The sensor cable of a small precision stage plugs into a push-pull socket with an M8 x 0.5 thread, 5.5 mm long, and an 11 mm flange. Its axis is 9.9 mm above the stage's underside, square to the side face, where the joint between two steel plates at 7 mm would run through the hole, so a separate seat has to hold it. That seat stands in a pocket 16.4 mm wide, centred on the socket, with its floor at 3 mm and room for 8 mm behind the face. Two M2 countersunk screws come up through the floor, 6 mm either side of the axis and 3 mm behind the face, and reach 3.5 mm above it. A table moves overhead at 16.1 mm. The cable's shield earths the stage through this part. We need 150 a year.

The seat is a plain block, 16 mm wide, 6 mm deep and 12.7 mm high. Its front lies flush with the stage's face, and its top at 15.7 mm clears the moving table by 0.4 mm.

A threaded hole runs right through the 6 mm depth, so the socket's 5.5 mm thread is fully held and its solder contacts come out at the back. The two M2 threads from below are 5 mm deep, more than the 3.5 mm that the screws enter. They have at least 1.2 mm of metal toward the socket's hole and 1 mm toward the sides, which is what fixes the width.

C360 brass suits both jobs. It cuts clean fine threads close to thin walls, and it conducts, so the shield has a path from the socket to the stage. The block is milled, tumbled and nickel-plated.

The model, in OpenSCAD:

```openscad
// Socket block, drawn in its place in the stage: x and y from the stage's centre, z from its underside.
//
// The side face is at x = 30, and the socket's axis at y = -11.

$fn = 96;

SIDE = 60;
HALF = SIDE / 2;
EDGE_BREAK = 0.3;
PITCH = 0.4;
FINE_BASE_T = 7;
BODY_T = 9;
BODY_TOP = FINE_BASE_T + BODY_T;
ROUND_Y = -11;
ROUND_Z = 9.9;
ROUND_THREAD = 8;
BLOCK_W = 16;
BLOCK_T = 6;
BLOCK_Z = 3;
BLOCK_SCREW_Y = 6;
BLOCK_TOP = BODY_TOP - EDGE_BREAK;
BLOCK_SCREWS = [for (s = [-1, 1]) [HALF - BLOCK_T / 2, ROUND_Y + s * BLOCK_SCREW_Y]];
BLOCK_SCREW = 2;
BLOCK_THREAD = 5;
eps = 0.01;

// Blind tapped hole, drilled three pitches deeper than the thread.
module blind_thread(d, pitch, depth) {
    translate([0, 0, -eps]) {
        cylinder(d = d, h = depth + eps);
        cylinder(d = d - pitch, h = depth + 3 * pitch + eps);
    }
}

difference() {
    translate([HALF - BLOCK_T, ROUND_Y - BLOCK_W / 2, BLOCK_Z])
        cube([BLOCK_T, BLOCK_W, BLOCK_TOP - BLOCK_Z]);

    translate([HALF + eps, ROUND_Y, ROUND_Z])
        rotate([0, -90, 0])
            cylinder(d = ROUND_THREAD, h = BLOCK_T + 2 * eps);

    for (p = BLOCK_SCREWS)
        translate([p[0], p[1], BLOCK_Z])
            blind_thread(BLOCK_SCREW, PITCH, BLOCK_THREAD);
}
```
